Two telescoping posts at one end of a clothes rack need a tie that also carries the fixed half of each post's height lock. Taking z = 0 as 795 mm above the floor, the 20 mm lower tubes (0.06 mm of paint a side) stand at y = ±148 and end at z = 31; 16 mm upper tubes slide through, and their 18.6 mm guides must stop at the lower tubes' ends; a split collet wedges into a 5° a side cone of radius 8.75 mm at z = 49.5, and a nut, with its lower end at z = 37 when tight, needs a right-hand 25 x 3 mm thread, 1.5 mm deep, on a spigot that ends below z = 62. Each lock carries 54 N down, takes up to 2 N m of hand torque and presses outward with up to 1,450 N in all; 200,000 braces are needed a year, for indoor use and pushing on without tools.

I mould the tie and both threaded spigots as one PP piece. Neither spigot can then turn with its nut, because the other sleeve, 296 mm away, holds it with 2 / 0.296 = 7 N. The mould parts through both sleeve axes and forms the threads without unscrewing.

Each sleeve grips its lower tube over 31 mm on four low ribs, 0.22 mm tight on the paint. Above, the bore narrows to 16.6 mm, and that shoulder seats the tube and stops the guide.

The spigot rises to z = 60, so 10.5 mm of cone surrounds the collet. Should friction be only about 0.2, the hoop stress is about 1,450 / 2π / 19 mm² = 12 MPa. PP creeps at that, so 3 mm stay bare below the nut for retightening.

The bar is hollow from below with 2 mm walls. It is deeper near the sleeves, where sideways sway bends it most.

The model, in FreeCAD:

```python
"""Side brace."""

import FreeCAD as App
import Part
from FreeCAD import Vector
from math import radians, sin, tan

POST_Y = 148
NUT_TOP_Z = 868
DRAFT = 1
BORE_DRAFT = 0.6
PLAY = 0.6  # round a sliding tube, with room for its powder coat
LOWER_D = 20
UPPER_D = 16
SOCKET_PLAY = 0.5  # of the bore at its floor, over the bare tube
GRIP = 0.1  # of the ribs under the bare tube: 0.22 tight on the coat
WIDE_PAIRS = (-35, 35, 145, 215)
GRIP_RIB_W, GRIP_RIB_H, GRIP_RIB_FLANK, LEAD_IN, MOUTH_EDGE = 1.8, 1, 25, 2.5, 0.1
SLEEVE_D, SLEEVE_H, SLEEVE_EDGE = 25, 34, 1.2
BAR_W, BAR_MID_W, BAR_TOP, BAR_BOTTOM, BAR_EDGE_R, BAR_DRAFT = 12, 16, 21, 5.5, 4, 2.5
HEEL_L, HEEL_SLANT, HEEL_R = 32, 1, 2  # the bar's deeper ends, from the sleeve's axis
NECK_H = 3  # bare between sleeve and nut: travel for retightening
SLEEVE_DEPTH, SPIGOT_H, BAR_WALL = 31, 26, 2
NUT_H = 36
THREAD_D, THREAD_DEPTH, PITCH, FLANK = 25, 1.5, 3, 15  # trapezoidal
CREST, NUT_ROOT_W, THREAD_PLAY, FLANK_GAP = 1, 1.3, 0.4, 0.02  # widths of the spigot's crest and the nut's root
TURNS, THREAD_START, RIDGE_SINK = 4, 1.5, 0.2
ROOF_Z = 29.5
COLLET_H = 17
COLLET_TIP = 0.8
CONE = 5
COLLET_SQUEEZE = 0.1  # at the tip, its bore is so much under the bare tube; out of the cone it drags with about 2 N


def slope(angle):
    return tan(radians(angle))


NUT_Z = NUT_TOP_Z - NUT_H
BRACE_Z = NUT_Z - NECK_H - SLEEVE_H
COLLET_Z = NUT_Z + ROOF_Z - COLLET_H
SLIDE_R = (UPPER_D + PLAY) / 2
COLLET_R = (UPPER_D - COLLET_SQUEEZE) / 2
ROOT_D = THREAD_D - 2 * THREAD_DEPTH
Z_AXIS = Vector(0, 0, 1)


def outline(points):
    """A closed polygon."""
    return Part.makePolygon(points + points[:1])


def turned(*corners):
    """A solid of revolution about z, from its (radius, z) corners."""
    face = Part.Face(outline([Vector(r, 0, z) for r, z in corners]))
    return face.revolve(Vector(0, 0, 0), Z_AXIS, 360)


def tapered(r, z0, z1, draft):
    """A pin of radius r at z0 that widens by its draft toward z1."""
    return turned((0, z0), (r, z0), (r + abs(z1 - z0) * slope(draft), z1), (0, z1))


def bore_r(d, depth):
    """A socket's radius at its mouth."""
    return (d + SOCKET_PLAY) / 2 + depth * slope(BORE_DRAFT)


def socket(d, depth, ribs):
    """The room of a push-fit socket for a tube of diameter d, from its mouth at z = 0 up to its floor, with ribs at these angles from +x."""
    crest = (d - GRIP) / 2
    flare = GRIP_RIB_H * slope(GRIP_RIB_FLANK)
    inner, outer = GRIP_RIB_W / 2 - flare, GRIP_RIB_W / 2 + 2 * flare
    # the rib leans inward, which gives its flanks their draft
    lean = depth * slope(BORE_DRAFT) / sin(radians(GRIP_RIB_FLANK))
    rib = Part.Face(outline([
        Vector(crest - GRIP_RIB_H, -inner, 0),
        Vector(crest + 2 * GRIP_RIB_H, -outer, 0),
        Vector(crest + 2 * GRIP_RIB_H, outer, 0),
        Vector(crest - GRIP_RIB_H, inner, 0),
    ])).extrude(Vector(-lean, 0, depth))
    room = tapered(bore_r(d, 0), depth, 0, BORE_DRAFT)
    room = room.rotated(Vector(0, 0, 0), Z_AXIS, ribs[0])  # the cone's seam goes under a rib
    for angle in ribs:
        room = room.cut(rib.rotated(Vector(0, 0, 0), Z_AXIS, angle))
    core = turned((0, 0), (bore_r(d, depth) + MOUTH_EDGE, 0), (crest, LEAD_IN), (crest, depth), (0, depth))
    return room.fuse(core).removeSplitter()


def thread_ridge(tip_d, tip_w, start):
    """The spigot's right-hand ridge, which starts on +y at this height."""
    root, tip = ROOT_D / 2 - RIDGE_SINK, tip_d / 2
    base = tip_w / 2 + (tip - root) * slope(FLANK)
    profile = outline([
        Vector(root, 0, -base),
        Vector(tip, 0, -tip_w / 2),
        Vector(tip, 0, tip_w / 2),
        Vector(root, 0, base),
    ])
    helix = Part.Wire(Part.makeLongHelix(PITCH, TURNS * PITCH, ROOT_D / 2, 0))
    ridge = helix.makePipeShell([profile], True, True)
    return ridge.rotated(Vector(0, 0, 0), Z_AXIS, 90).translated(Vector(0, 0, start))


def corner_arc(before, corner, after, r):
    """The arc of radius r that rounds a corner between its two neighbours."""
    u = (before - corner).normalize()
    v = (after - corner).normalize()
    half = u.getAngle(v) / 2
    middle = (u + v).normalize()
    reach = r / tan(half)
    return Part.Arc(corner + u * reach, corner + middle * (r / sin(half) - r), corner + v * reach)


def brace_bar(inset):
    """The bar, which swells toward its middle, or with an inset its hollow."""
    top = BAR_TOP - inset
    sections = []
    for y, width in ((-POST_Y, BAR_W), (0, BAR_MID_W), (POST_Y, BAR_W)):
        x = width / 2 - inset
        shoulder = top - x * slope(BAR_DRAFT)
        lean = top * slope(DRAFT) if inset else 0
        foot = x + BAR_WALL * lean / shoulder  # the sides run on below z = 0, where the bar is cut flat
        a, b = Vector(-foot, y, -BAR_WALL), Vector(foot, y, -BAR_WALL)
        ridge = Vector(0, y, top)
        right = corner_arc(b, Vector(x - lean, y, shoulder), ridge, BAR_EDGE_R - inset)
        left = corner_arc(ridge, Vector(lean - x, y, shoulder), a, BAR_EDGE_R - inset)
        curves = [
            Part.LineSegment(a, b),
            Part.LineSegment(b, right.StartPoint),
            right,
            Part.LineSegment(right.EndPoint, ridge),
            Part.LineSegment(ridge, left.StartPoint),
            left,
            Part.LineSegment(left.EndPoint, a),
        ]
        sections.append(Part.Wire([c.toShape() for c in curves]))
    bar = Part.makeLoft(sections, True, False, False, 8)
    return bar.common(Part.makeBox(SLEEVE_D, 3 * POST_Y, SLEEVE_D, Vector(-SLEEVE_D / 2, -1.5 * POST_Y, 0)))


def cone_r(z):
    """The radius of the collet's cone and of its seat, z above the collet's tip."""
    return COLLET_R + COLLET_TIP + z * slope(CONE)


def at_ends(part):
    """The part on both sleeves' axes, with its +x turned to +y."""
    part = part.rotated(Vector(0, 0, 0), Z_AXIS, 90)
    return [part.translated(Vector(0, y, 0)) for y in (-POST_Y, POST_Y)]


def brace_rooms():
    """What is cored from below (sockets, and the bar's hollow) and from above (the collets' seats, and the bores under them)."""
    top, tip = SLEEVE_H + SPIGOT_H, COLLET_Z - BRACE_Z
    hollow = brace_bar(BAR_WALL)
    pin = tapered(SLEEVE_D / 2, 0, BAR_TOP, DRAFT)
    for y in (-POST_Y, POST_Y):
        hollow = hollow.cut(pin.translated(Vector(0, y, 0)))
    seat = turned((0, SLEEVE_DEPTH), (SLIDE_R, SLEEVE_DEPTH), (cone_r(-NECK_H), tip - NECK_H), (cone_r(top - tip), top), (0, top))
    return [hollow] + at_ends(socket(LOWER_D, SLEEVE_DEPTH, WIDE_PAIRS)), at_ends(seat)


def brace_underside():
    """The step between the bar's two heels."""
    y = POST_Y - HEEL_L
    step = Part.Face(outline([
        Vector(-SLEEVE_D, -y - HEEL_SLANT, 0),
        Vector(-SLEEVE_D, y + HEEL_SLANT, 0),
        Vector(-SLEEVE_D, y, BAR_BOTTOM),
        Vector(-SLEEVE_D, -y, BAR_BOTTOM),
    ])).extrude(Vector(2 * SLEEVE_D, 0, 0))
    edges = [e for e in step.Edges if e.BoundBox.ZMin > BAR_BOTTOM / 2 and e.BoundBox.YLength < 0.01]
    return step.makeFillet(HEEL_R, edges)


def brace_body():
    """A bar between two sleeves, each of which goes on upward as a lock's spigot, here without its thread."""
    r, root, top = SLEEVE_D / 2, ROOT_D / 2, SLEEVE_H + SPIGOT_H
    sleeve = turned((0, 0), (r, 0), (r, SLEEVE_H - SLEEVE_EDGE), (root, SLEEVE_H), (root, top), (0, top))
    body = brace_bar(0)
    for y in (-POST_Y, POST_Y):
        body = body.fuse(sleeve.translated(Vector(0, y, 0)))
    return body


def brace_threads():
    """The threads of both spigots."""
    backlash = NUT_ROOT_W + THREAD_PLAY * slope(FLANK) - CREST
    start = SLEEVE_H + NECK_H + THREAD_START - backlash / 2 + FLANK_GAP  # flank on flank, as the tight nut pulls
    ridge = thread_ridge(THREAD_D, CREST, start)
    return [ridge.translated(Vector(0, y, 0)) for y in (-POST_Y, POST_Y)]


def make_side_brace():
    below, above = brace_rooms()
    brace = brace_body().cut(brace_underside())
    for room in below + above:
        brace = brace.cut(room)
    return brace.removeSplitter().multiFuse(brace_threads())


result = make_side_brace()
Part.show(result)
```
